We join a boat's hull from two formed ASA sides, 4.5 mm thick, that butt together on the centreline. Forward of the keel plank nothing yet covers that seam from inside. Please design what does.

Take as datum the point where the flat bottom begins to rise. The keel plank ends 520 mm aft of it. The stem's inner lip ends 702 mm ahead of it. Between datum and stem the hull's inside rises on a radius of 7,013 mm, by about 35 mm in all.

The bow slams, so the seam is worked from both sides, and the bilge may be wet for months. The hull heats and cools with the sun, and the joint must move with it. Two boats a year.

The strap is made of the hull's own plastic. ASA on ASA grows at the same rate in the sun, and one methacrylate adhesive suits both faces.

It is 60 mm wide and 3 mm thick, so it laps each side of the hull by 30 mm, ten times its thickness. Peeling is the risk in a bonded lap, and a thin, wide strap keeps it low.

It runs about 1,223 mm forward, from a thin bond line at the keel plank to the stem's lip. Its fore end lies 702 mm ahead of the datum; at 695 mm it would leave 7 mm of the seam bare before the lip. The aft 520 mm are flat, and the rest follows the hull's radius of 7,013 mm.

A laser cuts the blank from sheet as a plain rectangle. It is then bent hot over a form, so that it lies in the hull without springing and the bond carries no standing load. There are no holes: a hole here would be a leak over the seam.

The model, in build123d:

```python
"""Forefoot strap.

x runs aft and z up. The brief's datum lies at x = 1000, where the hull's inside is at z = 504.5.
"""

import math
from build123d import *

WALL = 4.5
EDGE = 18  # radius of the hull's outer edges
GLUE = 0.17
BED = 0.1
BOTTOM_Z, FOREFOOT_X, FOREFOOT_R = 500, 1000, 7000  # flat of the bottom and its rise to the stem
LAP_W = 60
LAP_T = 3
LAP_X = 298  # fore end, at the stem's inner lip
PLANK_X = 1520
LINING = WALL + BED
BILGE_Z = BOTTOM_Z + LINING
LAP_R = FOREFOOT_R + EDGE - LINING
LAP_ANGLE = math.degrees(math.asin((FOREFOOT_X - LAP_X) / LAP_R))
low = 0
high = LAP_T
width = LAP_W

with BuildPart() as strap:
    with BuildSketch(Plane.XZ):
        with BuildLine():
            flats = [Line((PLANK_X - GLUE, BILGE_Z + z), (FOREFOOT_X, BILGE_Z + z)) for z in (low, high)]
            arcs = [JernArc(flat @ 1, (-1, 0), LAP_R - z, -LAP_ANGLE) for flat, z in zip(flats, (low, high))]
            Line(flats[0] @ 0, flats[1] @ 0)
            Line(arcs[0] @ 1, arcs[1] @ 1)
        make_face()
    extrude(amount=width / 2, both=True)

result = strap.part
```
